Either side of a pivot bearing in a robot's balancing cylinder there is a gap to fill. The bearing is a sealed spherical roller bearing, 40 x 80 x 28 mm, in an eye 40 mm thick. Its inner ring is 48 mm across at the end. It sits centrally, so its ends lie 6 mm inside the eye's faces, behind openings of 80 and 72 mm.

From the bearing's middle plane it is 26.8 mm to the face that your part leans on. A 39.97 mm pin runs through everything, and its screw draws the stack together with about 60 kN. Only the inner ring may be clamped. The eye swings on the pin and must be free to tilt by 1°. Dust and splashes should be kept off the bearing's seals. Four per robot, 1,600 a year.

Half the bearing is 14 mm, so the part must be 26.8 - 14 = 12.8 mm long. It has two jobs, and so two diameters.

A hub of 47.6 mm reaches into the eye and presses only on the inner ring. Allowing for the ring's own chamfer of 1.1 mm, which is wider than the spacer's, about 381 mm² touch, and 60 kN make 157 MPa, which C45 bears without setting. A soft spacer would creep and loosen the screw.

A rim of 88 mm, 5.8 thick, covers the larger 80 mm opening as a splash shield. It stands 1 mm off the eye's face, and at a radius of 44 mm that allows 1.3° of tilt. The bore is 40.2 mm, so the part slides over the pin without locating it. It is turned from bar in one clamping apart from the back face. The same piece fits both sides, since neither opening touches the hub.

The part in FreeCAD (millimetres):

```python
"""Eye spacer. Its back face, 26.8 from the bearing's middle plane, lies on z = 0; the hub points up, to the bearing."""

import FreeCAD as App
import Part
from FreeCAD import Vector

EYE_THICK = 40
EYE_BEARING_WIDE, EYE_RACE = 28, 48  # spherical rollers, which let the eye tilt; the inner ring is 48 across at its end
SPACER_BORE, SPACER_D, SPACER_WIDE = 40.2, 88, 12.8
EYE_LIP = (EYE_THICK - EYE_BEARING_WIDE) / 2


def turned(profile):
    """Revolves a half section of (radius, height) about the z axis."""
    points = [Vector(r, 0, z) for r, z in profile]
    face = Part.Face(Part.makePolygon(points + points[:1]))
    return face.revolve(Vector(0, 0, 0), Vector(0, 0, 1), 360)


def lead_in_bore(d, start, end):
    return [(d / 2 + 0.5, end), (d / 2, end - 0.5), (d / 2, start + 0.5), (d / 2 + 0.5, start)]


def eye_spacer_profile():
    """Its hub clamps the bearing's inner ring; its rim shields the bearing, and leaves the eye 1 to tilt in."""
    hub, rim, step = EYE_RACE / 2 - 0.2, SPACER_D / 2, SPACER_WIDE - EYE_LIP - 1
    return [(rim - 0.5, 0), (rim, 1), (rim, step - 1), (rim - 0.5, step), (hub, step), (hub, SPACER_WIDE), *lead_in_bore(SPACER_BORE, 0, SPACER_WIDE)]


profile = eye_spacer_profile()

result = turned(profile)
Part.show(result)
```
